This plate is the floor of a driverless pallet stacker's chassis, 60 trucks a year; x runs back from the truck's front and y from its centreline. The bulkhead (x 350 to 358) and rear wall (x 575 to 590) stand on its top face, 60 mm above the floor, between side walls 780 mm apart and behind front corners cut 95 mm at 45°; 2 mm covers close the front and these corners, and two webs that carry the drive shelf stand on the plate at y ±140 to ±150; two legs, 90 mm wide and 25 to 75 mm above the floor, run back from x 358 at y ±165, and the fork carriage passes at x 720. A drive turret at x 225 sweeps a 128 mm radius and its 230 x 70 mm wheel must come out downwards, castors at x 225, y ±265 sweep 103 mm, and a lift cylinder at x 662, with a 70 mm foot tapped M10 underneath, presses down with up to 33.9 kN; ground clearance is 25 mm or more.

The cylinder is the load to check. Its 33.9 kN acts 72 mm behind the rear wall, on a tongue 239 mm wide there. At 30 mm thick that is 2.4 kN m and 68 MPa, and 30 mm of ground clearance remains. S355 plate of this thickness is flame-cut, which needs no tooling; the edges are ground by hand.

Two slots, 91 mm wide and open at the rear, take the legs, so the welds run along both flanks. The castor openings are 216 mm across and clear the sweep by 5 mm; 17 mm of plate is left outside them. The middle opening is 276 mm wide and 296 long, its extra 20 mm along the truck. With the turret steered across, the wheel slides off its hub and drops out.

The tongue tapers and ends at x 705, 15 mm short of the carriage. A countersunk M10 hole from below holds the cylinder without a head under the truck.

CAD program (CadQuery, mm):

```python
"""Base plate. Its underside is at z = 0, 30 mm above the floor."""

import cadquery as cq

SIDES = (-1, 1)  # left, right
CLEAR = {3: 3.4, 4: 4.5, 5: 5.5, 6: 6.6, 8: 9, 10: 11, 12: 13.5, 16: 17.5}  # ISO 273 medium
SUNK = 2.24  # ISO 10642: head over shank
HALF_W = 395
CORNER = 95
DOOR_Y = HALF_W - CORNER
SKIN = 2
BASE_T = 30
WALL_T = 5
INNER_Y = HALF_W - WALL_T
BULKHEAD_X, BULKHEAD_T = 350, 8
REAR_X = 575
REAR_T = 15
WEB_Y = 140
CASTER_Y = 265
FORK_Y = 165
LEG_W = 90
RAM_X = 662
STEER_X = 225


def both_halves(*points):
    """The points of a polygon that is symmetric about the first axis, from its upper half."""
    return [*points, *[(u, -v) for u, v in reversed(points)]]


slot, tongue = LEG_W / 2 + 0.5, RAM_X + 43
rear, leg_x = REAR_X + REAR_T, BULKHEAD_X + BULKHEAD_T
wheel_w = 2 * (WEB_Y - 2)

result = (
    cq.Workplane("XY")
    .polyline(
        both_halves(
            (SKIN + 1, DOOR_Y - 2),
            (CORNER, INNER_Y),
            (rear, INNER_Y),
            (rear, FORK_Y + slot),
            (leg_x, FORK_Y + slot),
            (leg_x, FORK_Y - slot),
            (tongue - 50, FORK_Y - slot),
            (tongue, 50),
        )
    )
    .close()
    .pushPoints([(STEER_X - 10, 0)])  # steered across, the wheel comes off its hub and drops out here
    .slot2D(20 + wheel_w, wheel_w)
    .pushPoints([(STEER_X, s * CASTER_Y) for s in SIDES])
    .circle(216 / 2)
    .extrude(BASE_T)
    .faces("<Z")
    .workplane(origin=(RAM_X, 0, 0))
    .cskHole(CLEAR[10], SUNK * 10, 90)
)
```
